On each side of a bin lift, a 40 mm square brace slopes down at 37 degrees from an upright to a level fork. This piece ties the brace to the fork part-way along, so that the two bend together. Measured from where the upright's rear face meets the fork's top, it joins the brace's underside 291 mm back and 225 up, and the fork's top 122 back. A wooden bin slides past and can come within 30 mm of the brace's centre plane. At worst half of a full bin, 2.35 kN, bears on it. It works in the open. The yearly need is ten.

The two joints lie on a line square to the brace, so one end is a straight cut and only the other needs an angle. I use the brace's own size of tube, 40 x 40 x 4 mm in S355. Its walls line up with the brace's for welding, and it reaches only 20 mm towards the bin.

It is sawn to 282 mm on its axis, with the lower end cut at 37 degrees to lie flat on the fork.

If half the bin's weight went through it, the axial force would be 2350 / cos 37° = 2.9 kN. On some 550 mm² that is about 5 MPa, and so short a tube doesn't buckle.

Both ends are welded shut. A 6 mm vent, 100 mm from the square end, lets the air out, in the face that looks down so that water stays out.

The model, in FreeCAD:

```python
"""Fork strut. The origin is the middle of the square end, on the brace's underside; z runs down the strut to the fork, and x runs down along the brace."""

import math

import FreeCAD as App
import Part
from FreeCAD import Vector

X, Y, Z = Vector(1, 0, 0), Vector(0, 1, 0), Vector(0, 0, 1)


def sin(degrees):
    return math.sin(math.radians(degrees))


def cos(degrees):
    return math.cos(math.radians(degrees))


VENT_D = 6
LIGHT_POST = (40, 40, 4, 8)
BRACE_ANGLE, BRACE_RISE, STRUT_AT = 37, 470, 380


def rounded_bar(w, h, r, length):
    """A bar along z, centred on the axis, with its long edges rounded."""
    bar = Part.makeBox(w, h, length, Vector(-w / 2, -h / 2, 0))
    return bar.makeFillet(r, [e for e in bar.Edges if e.BoundBox.ZLength > length / 2])


def box_section(w, h, wall, r, length):
    """A length of hollow section with outer corner radius r."""
    outer = rounded_bar(w, h, r, length)
    inner = rounded_bar(w - 2 * wall, h - 2 * wall, r - wall, length)
    return outer.cut(inner)


def bore(part, d, z0, z1, place):
    """Feature: a round hole from z0 to z1 along x, measured from the place."""
    return part.cut(Part.makeCylinder(d / 2, z1 - z0, place + X * z0, X))


def mitre(part, z, angle):
    """Feature: a saw cut through the axis at z, leaning by angle toward x; the part below it stays."""
    size = 200
    waste = Part.makeBox(size, size, size, Vector(-size / 2, -size / 2, 0))
    waste.Placement = App.Placement(Vector(0, 0, z), App.Rotation(Y, -angle))
    return part.cut(waste)


def make_fork_strut():
    length = (BRACE_RISE - STRUT_AT * sin(BRACE_ANGLE)) / cos(BRACE_ANGLE) - LIGHT_POST[0] / 2
    part = box_section(*LIGHT_POST, length + 40)
    part = mitre(part, length, -BRACE_ANGLE)
    return bore(part, VENT_D, -LIGHT_POST[2] - 1, 1, Vector(LIGHT_POST[0] / 2, 0, 100))


result = make_fork_strut()
Part.show(result)
```
